- Keeps the soft cuff of an air bellows tight on a rigid plastic spigot, for good.
- Datum: the part's middle plane; positive is away from the folds.
- Spigot: 11 mm across, with a barb of 11.4 mm at -0.7 mm.
- Cuff: TPU, 0.6 mm wall, 12 mm outside before it is stretched over the spigot. A bead of 12.6 mm lies between +0.7 and +1.9 mm, and the folds, 17 mm across, begin at -1.2 mm.
- The cuff is pulled toward the folds with up to 18.8 N, at 120 kPa inside, and must not leak at -60 kPa either.
- It lies in the open on a glove, near skin and cloth, and meets sweat.
- 420,000 a year.

A wire clip or an open band has a gap where the cuff isn't squeezed, and ends that catch on cloth. A closed ring presses evenly all round.

Fitted, its bore is 11.9 mm. Over the 11 mm spigot that leaves 0.45 mm for a 0.6 mm wall, a squeeze of a quarter. At the barb only 0.25 mm would remain, so the cuff can't draw the ring over it.

A ring of that bore would hardly pass the 12.6 mm bead, and would then keep the spigot's barb out. It is therefore blanked wider from annealed 304 strip, slipped on, and swaged down in place; soft stainless takes that and resists sweat.

The ring is 0.8 mm wide, which fits between bead and folds with room on both sides. At 14 mm outside it stays below the folds' 17 mm. At 420,000 a year, stamping is the cheap way to a flat ring, and tumbling rounds the edges before they touch the TPU.

The part in build123d (millimetres):

```python
"""Retaining ring. A closed ring of soft stainless steel. It slips over the cuff, and a segmented die swages it down behind the spigot's barb."""

from build123d import *

BELLOWS_WALL = 0.6
SPIGOT_D = 11
RING_D, RING_WIDTH, RING_SQUEEZE = 14, 0.8, 0.15  # the closed ring squeezes the cuff's wall by a quarter, all round
RING_BORE = SPIGOT_D + 2 * (BELLOWS_WALL - RING_SQUEEZE)
outside = RING_D
bore = RING_BORE

with BuildPart() as ring:
    with BuildSketch():
        Circle(outside / 2)
        Circle(bore / 2, mode=Mode.SUBTRACT)
    extrude(amount=RING_WIDTH / 2, both=True)

result = ring.part
```
